- Carries a small motor beside a belt-driven hub, keeps the hub's bearing in its housing, and supports a plastic cover.
- Datum: hub axis and the housing's end face.
- Housing: three M4 pan-head screws (heads 3.1 mm high) on radius 33, one straight up.
- Bearing: flush with the face; outer ring 42 to 55 mm in diameter. The inner ring turns and must stay free.
- Hub pulley: flange of radius 33.6, starting 6.8 mm in front of the face.
- Motor: 40 mm across, 260 g, behind the plate, 27 mm below and 70 mm to the rear of the hub. Centring boss 12 mm; two M3 screws 14 mm either side of its shaft, square to the line between shafts. Belt pull about 19 N.
- The belt is closed and needs tensioning.
- Cover: bears upward on a level face 44 mm below the axis, with M3 screws 13 mm behind the housing face, at 4 mm to the front and 20 mm to the rear.
- Yearly need: 3,000.

Everything here lies in one plane except the cover's seat, so this is 3 mm S235 sheet, laser cut, bent once and zinc plated. No press tool is needed.

Thickness is settled by the pulley. Plate and screw head take 3 + 3.1 = 6.1 mm of the 6.8 mm available. A 4 mm plate would put the heads into the flange.

The 48 mm centre hole overlaps the outer ring by 3.5 mm all round and stays 3 mm clear of the inner one.

The motor's boss and screws sit in slots along the line between the shafts. They allow 1 mm each way, so the belt goes on slack and is then tightened.

A 44 mm wide foot bends back with a 3 mm inside radius. Its outer face lies 44 mm below the axis, and two M3 holes tapped in it take the cover's screws.

CAD program (build123d, mm):

```python
"""Motor plate. The hub's axis is z and the housing's end face lies at z = 30; x points down and y to the rear."""

from math import atan2, cos, degrees, radians, sin, sqrt, tan
from build123d import *

CARRIER_RIGHT = 30
RIB_R = 34
RIB_ANGLES = (60, 180, 300)
MOTOR_AT = (27, 70)
MOTOR_HOLES = 14
MOTOR_PLATE_T = 3
FLANGE_X, FLANGE_SCREWS = 44, [(17, -4), (17, 20)]
TAB_FROM, TAB_TO, TAB_END, TAB_BEND = -14, 30, 9, FLANGE_X - 2 * MOTOR_PLATE_T
ALONG_U = Rot(0, 90, 0)


def polar(r, angle):
    return r * cos(radians(angle)), r * sin(radians(angle))


def taper(height, angle):
    return height * tan(radians(angle))


def outline(points, plane=Plane.XY):
    """A face from corners (x, y), rounded corners (x, y, r) and arcs (x, y, via x, via y)."""
    with BuildSketch(plane) as face:
        with BuildLine():
            for a, b in zip(points[-1:] + points, points):
                ThreePointArc(a[:2], b[2:], b[:2]) if len(b) == 4 else Line(a[:2], b[:2])
        make_face()
        for x, y, r in (p for p in points if len(p) == 3):
            fillet(face.vertices().sort_by_distance((x, y, 0))[0], r)
    return face.sketch


def turned(profile, place=Location()):
    """The (r, z) profile revolved about z."""
    with BuildPart() as part:
        revolve(outline(profile, Plane.XZ), Axis.Z)
    return part.part.moved(place)


def solid(profile, place=Location()):
    """The same, closed to the axis at both ends."""
    ends = [(0, p[1]) for p in (profile[-1], profile[0]) if p[0] > 0]
    return turned(profile + ends, place)


def rod(d, z0, z1, place=Location(), draft=0):
    """A cylinder, or a cone that narrows from z0 to z1."""
    return solid([(d / 2, z0), (d / 2 - taper(abs(z1 - z0), draft), z1)], place)


def slab(face, low, high, draft=0, plane=Plane.XY):
    """A flat face extruded from low to high along the plane's normal."""
    with BuildPart() as part:
        with BuildSketch(plane.offset(low)):
            add(face)
        extrude(amount=high - low, taper=draft)
    return part.part


def built(plus, minus=()):
    with BuildPart() as part:
        for body in plus:
            add(body)
        for body in minus:
            add(body, mode=Mode.SUBTRACT)
    return part.part


MOTOR_ANGLE = degrees(atan2(MOTOR_AT[1], MOTOR_AT[0]))
MOTOR_SCREWS = [(MOTOR_AT[0] + x, MOTOR_AT[1] + y) for x, y in (polar(MOTOR_HOLES, MOTOR_ANGLE + a) for a in (90, -90))]


def motor_plate_face(tab=TAB_BEND):
    """The flat part, up to the foot's bend: keeps the hub's bearing in and carries the motor."""
    with BuildSketch() as face:
        add(outline([(34, TAB_FROM), (tab, TAB_FROM), (tab, TAB_TO), (34, TAB_TO), (34, 42, 4), (47, 56, 8), (47, 88, 14), (6, 90, 14), (-14, 38, 20), (-39, 14, 14), (-39, -14, 14), (-12, -36, 20), (24, -36, 8), (34, -22, 4)]))
        Circle(24, mode=Mode.SUBTRACT)
        with Locations(*[polar(RIB_R - 1, a) for a in RIB_ANGLES]):
            Circle(2.25, mode=Mode.SUBTRACT)
        for place, width in [(MOTOR_AT, 13), *[(p, 3.4) for p in MOTOR_SCREWS]]:  # slots tension the belt
            with Locations(place):
                SlotCenterToCenter(2, width, MOTOR_ANGLE, mode=Mode.SUBTRACT)
    return face.sketch


def bend_section(x, z, r, t, end, way=1):
    """A quarter bend that leaves the underside z at x and runs down to end."""
    c, k = z - r, sqrt(0.5)
    return [(x, z), (x + way * r, c, x + way * r * k, c + r * k), (x + way * r, end), (x + way * (r + t), end), (x + way * (r + t), c), (x, z + t, x + way * (r + t) * k, c + (r + t) * k)]


foot = slab(outline(bend_section(TAB_BEND, CARRIER_RIGHT, MOTOR_PLATE_T, MOTOR_PLATE_T, TAB_END)), -TAB_TO, -TAB_FROM, plane=Plane.XZ)

result = built([slab(motor_plate_face(), CARRIER_RIGHT, CARRIER_RIGHT + MOTOR_PLATE_T), foot], [rod(3, TAB_BEND, FLANGE_X + 1, Pos(0, v, u) * ALONG_U) for u, v in FLANGE_SCREWS])
```
